The time on a plug-in delay relay is set with a clear knob over a dial. The same dial must serve ranges of 0 to 10 and 0 to 6; the fitter changes it by hand with the knob pulled off.

- Both scales cover 250°, centred on the top, with zero at lower left. They read to 0.2 and 0.1 units.
- Datum: the knob's axis and the flat face plate behind the dial.
- A fixed neck, 9.6 mm outside and 7.6 mm inside, stands 1.1 mm above the plate. A 2.6 mm slot cuts through its wall at 150°, counted anticlockwise from the right.
- The knob's rim runs 1.4 mm above the plate, its hub turns inside the neck and its pointer reads from 11 to 16.5 mm radius.
- Lamps and switch windows begin 18 mm from the axis.
- No flame class asked; -10 to 50 °C.
- 100,000 a year.

One disc with a scale on each face does both jobs, so there is no second dial to lose. It is injection moulded in plain ABS, as no flame class is asked, with one scale formed by each mould half.

With ticks alone, a fitter would have to count them to read a time or to tell which scale is up. So each face has figures 2 mm high, sunk 0.1 mm and centred at 8.5 mm radius in line with the longest ticks: 0, 2, 4, 6, 8, 10 on the front and 0 to 6 on the rear, each set upright when its face is in use. They are drawn in plain 0.3 mm bars and lie between 7.1 and 9.9 mm radius, clear of the neck and the pointer. The disc is near-black and its sunk marks are moulded in the same colour, so the ticks and figures of both faces must also be filled with white paint, wiped flush; the model still lacks this paint.

A 2.4 mm key enters the neck's slot and stops at 3.9 mm radius, clear of the neck's bore at 3.8 mm. Its 0.1 mm of play each side, at about 4.7 mm radius, lets a centred disc turn 1.2° each way, 0.5% of the scale.

The disc turns over about the key's own line at 150°. That swaps 210° with 90°, so the rear scale, centred on 210°, comes up at the top.

The 51 front and 61 rear ticks are sunk 0.1 mm, so the unused face lies flat on the plate. At 1.1 mm thick the disc is level with the neck and leaves 0.3 mm under the knob. Its 34 mm diameter stays inside the lamps and windows.

The part in CadQuery (millimetres):

```python
"""Scale disc. 0 to 10 on its front; turned over about its key, 0 to 6 for the 60 s and 6 min ranges."""

import cadquery as cq

NECK_D = 9.6
SCALE_KEY_W = 2.4
SCALE_KEY_ANGLE = 150
SCALE_D, SCALE_T, SCALE_SWEEP, FRONT_TICKS, BACK_TICKS, TICK_R = 34, 1.1, 250, 51, 61, 15.6
FIGURE_R, FIGURE_W, FIGURE_H, BAR_W, DIGIT_PITCH = 8.5, 1.2, 2, 0.3, 1.6

# Digits are made of bars, as on a seven-segment display, so that no font is needed
BARS = {"a": (0, 1), "b": (1, 0.5), "c": (1, -0.5), "d": (0, -1), "e": (-1, -0.5), "f": (-1, 0.5), "g": (0, 0)}
DIGITS = {"0": "abcdef", "1": "bc", "2": "abdeg", "3": "abcdg", "4": "bcfg", "5": "acdfg", "6": "acdefg", "8": "abcdefg"}

disc = cq.Workplane("XY").circle(SCALE_D / 2).circle(NECK_D / 2 + 0.1).extrude(SCALE_T)
key = (
    cq.Workplane("XY")
    .polarArray(NECK_D / 2, SCALE_KEY_ANGLE, 360, 1)
    .rect(1.8, SCALE_KEY_W)
    .extrude(SCALE_T)
)
disc = disc.union(key)

back = 0, BACK_TICKS, 2 * SCALE_KEY_ANGLE - 90
for z, ticks, middle in (SCALE_T, FRONT_TICKS, 90), back:
    for every, length, width in (1, 2.6, 0.25), (5, 3, 0.4), (10, 3.9, 0.55):
        marks = (
            cq.Workplane("XY", origin=(0, 0, z))
            .polarArray(TICK_R - length / 2, middle - SCALE_SWEEP / 2, SCALE_SWEEP, (ticks - 1) // every + 1)
            .rect(length, width)
            .extrude(0.1, both=True)
        )
        disc = disc.cut(marks)

# Figures at the longest ticks, upright when their face is in use; the white paint for ticks and figures is not modelled
axis = (0, 0, 0), (0, 0, 1)
for z, figures in (SCALE_T, range(0, 11, 2)), (0, range(7)):
    for figure in figures:
        marks = cq.Workplane("XY")
        for k, digit in enumerate(str(figure)):
            for x, y in [BARS[bar] for bar in DIGITS[digit]]:
                size = (BAR_W, (FIGURE_H + BAR_W) / 2) if x else (FIGURE_W, BAR_W)
                at = (k * DIGIT_PITCH + x * (FIGURE_W - BAR_W) / 2, y * (FIGURE_H - BAR_W) / 2, 0)
                marks = marks.union(cq.Workplane("XY", origin=at).box(*size, 0.2))
        marks = marks.translate((-marks.val().BoundingBox().center.x, 0, 0))
        angle = 90 + SCALE_SWEEP * (0.5 - figure / figures[-1])
        marks = marks.rotate(*axis, -angle).translate((FIGURE_R, 0, 0)).rotate(*axis, angle)
        if z == 0:  # turned over about the key's line, as the disc is
            marks = marks.rotate((0, 0, 0), (1, 0, 0), 180).rotate(*axis, 2 * SCALE_KEY_ANGLE)
        disc = disc.cut(marks.translate((0, 0, z)))

result = disc
```
